Two equal legs hold a compressor's oil vessel above a sheet-metal deck. Design the leg. Measure from the vessel's upright axis; the legs stand on opposite sides of it, along x.

- **Vessel:** its flat steel underside is 146 mm round and 56 mm above the deck. The leg is joined to it permanently.
- **Deck:** M8 threads at x = ±90 mm, y = ±45 mm, two for each leg. The bolts are driven from above with the vessel in place.
- **Drain valve:** it hangs under the vessel, up to 40 mm to either side in x, and is worked by hand from the y side.
- **Load:** vessel, filters and oil weigh an estimated 16 kg, with their centre 280 mm above the deck. Allow for a sideways jolt equal to that weight when a forklift sets the machine down.
- **Surroundings:** indoors, warm, some oil.
- **Quantity:** 3,000 a year.

A bolted foot and a welded upright make an angle, so each leg is one piece of 4 mm S235, laser cut and folded once. S235 welds readily to the vessel, and the two are powder coated together afterwards.

The upright stands 64 to 68 mm from the axis, under the vessel's rim and clear of the drain valve. It lies parallel to y, which keeps the side open for a hand. Its top narrows from 116 to 54 mm, close to the chord of the round underside there: 2 × √(73² − 68²) = 53 mm.

The foot points outward, 38 mm deep, with two 9 mm holes. They lie √(90² + 45²) = 101 mm from the axis, 28 mm outside the vessel, which leaves room for a socket over the bolts.

The jolt gives 157 N × 280 mm = 44 N m. With 132 mm between the uprights, that is 44,000 / 132 = 333 N of pull on one leg. Across the bolt holes that bends the foot with 333 × 24 / (98 × 4² / 6) = 31 MPa.

The model, in OpenSCAD:

```openscad
// Vessel leg. x = 0 is the upright's inner face, LEG_X out from the vessel's axis; z = 0 is the top of the deck.

$fn = 96;
eps = 0.1;

CLEAR_8 = 9;  // clearance hole for M8
DECK = 240;
VESSEL_Z = 296;
LEG_T = 4;
LEG_X = 64;
LEG_FOOT = 38;
LEG_BOLT = 90;
LEG_W = 116;
LEG_TOP = 54;
LEG_BOLT_SPAN = 90;

high = VESSEL_Z - DECK;

function arc(centre, r, from, to, steps = $fn / 4) =
    [for (i = [0:steps])
        let (a = from + (to - from) * i / steps)
        centre + r * [cos(a), sin(a)]];

// The bent sheet from the side: foot along x, flange up y.
module sheet_profile(t) {
    bend = [2 * t, 2 * t];
    polygon(concat(
        [[LEG_FOOT, 0], [LEG_FOOT, t]],
        arc(bend, t, 270, 180),
        [[t, high], [0, high]],
        arc(bend, 2 * t, 180, 270)
    ));
}

// The sloping cut at one upper corner of the flange.
module corner_cut() {
    run = (LEG_W - LEG_TOP) / 2;
    rise = high / 2;
    low = [LEG_W / 2 + eps * run, high / 2 - eps * rise];
    top = [LEG_TOP / 2 - eps * run, high + eps * rise];
    translate([-eps, 0, 0])
        rotate([90, 0, 90])
            linear_extrude(LEG_T + 2 * eps)
                polygon([low, [low.x, top.y], top]);
}

difference() {
    rotate([90, 0, 0])
        linear_extrude(LEG_W, center = true)
            sheet_profile(LEG_T);

    for (side = [0, 1])
        mirror([0, side, 0])
            corner_cut();

    for (y = [-LEG_BOLT_SPAN / 2, LEG_BOLT_SPAN / 2])
        translate([LEG_BOLT - LEG_X, y, -eps])
            cylinder(d = CLEAR_8, h = LEG_T + 2 * eps);
}
```
